A small ball bearing presses solder wire against a driven roller. It needs an axle on its swinging arm.

The bearing is 4 x 13 x 5 mm, with an inner ring 6.9 mm across. It sits against a boss on the arm; take the boss's face as zero. The arm has a 4 mm reamed hole, 8.3 mm deep and open at the far end, where a neighbouring part passes close by, so nothing may stick out there. An M3 set screw enters the arm from the side and meets the axle 4.9 mm behind the boss's face.

The outer ring must turn freely while the inner ring stays put. The wire presses on the middle of the bearing with about 15 N. On the outside there are 3 mm free beyond the bearing. It must come out again when the bearing wears. One per machine, 300 a year, with flux dust about.

This is a headed pin: the head keeps the bearing on and the set screw keeps the pin in. It comes out with one screw when the bearing is due. A plain shank could jam: the set screw presses a burr out of it, and the hole leaves only 0.02 mm of play. So the shank has a groove under the screw, 3.4 mm across at the bottom and centred 4.9 mm behind the boss's face. It is 0.29 mm deep, which keeps the burr below the surface, and 3.6 mm wide, which leaves the 3 mm screw 0.3 mm on each side.

The shank is 3.98 mm, which slides into both the bearing and the reamed hole with almost no play. The load hardly matters: 15 N at 2.5 mm from the boss gives 6 MPa. The bearing's bore sets the diameter.

Behind the boss the shank runs 8 mm, well past the set screw at 4.9 mm, and ends 0.3 mm inside the arm. Its tip is chamfered to enter the bearing easily.

The head is 6.5 mm across, smaller than the 6.9 mm inner ring, so it holds that ring against the boss and never touches the outer one. It is 1.5 mm high, half of the room available, with its rim chamfered.

It is turned from stainless 303 bar, parted off and faced. The steel cuts cleanly and doesn't rust under flux.

The model, in build123d:

```python
"""Pinch pin."""

from build123d import *

def outline(corners):
    """A sketch through corners (u, v) or (u, v, fillet radius)."""
    with BuildSketch() as sketch:
        Polygon(*[c[:2] for c in corners], align=None)
        for u, v, radius in (c for c in corners if len(c) == 3):
            fillet(sketch.vertices().sort_by_distance((u, v, 0))[0], radius)
    return sketch.sketch


def turned(steps, mode=Mode.ADD):
    """Revolves a profile of (diameter, z) about Z."""
    profile = [(0, steps[0][1]), *((d / 2, z) for d, z in steps), (0, steps[-1][1])]
    revolve(Plane.XZ * outline(profile), Axis.Z, mode=mode)


with BuildPart() as part:
    # the groove keeps the set screw's burr below the surface
    turned([(3.4, -8), (3.98, -7.7), (3.98, -6.7), (3.4, -6.7), (3.4, -3.1), (3.98, -3.1), (3.98, 5), (6.5, 5), (6.5, 6.2), (5.9, 6.5)])

result = part.part
```
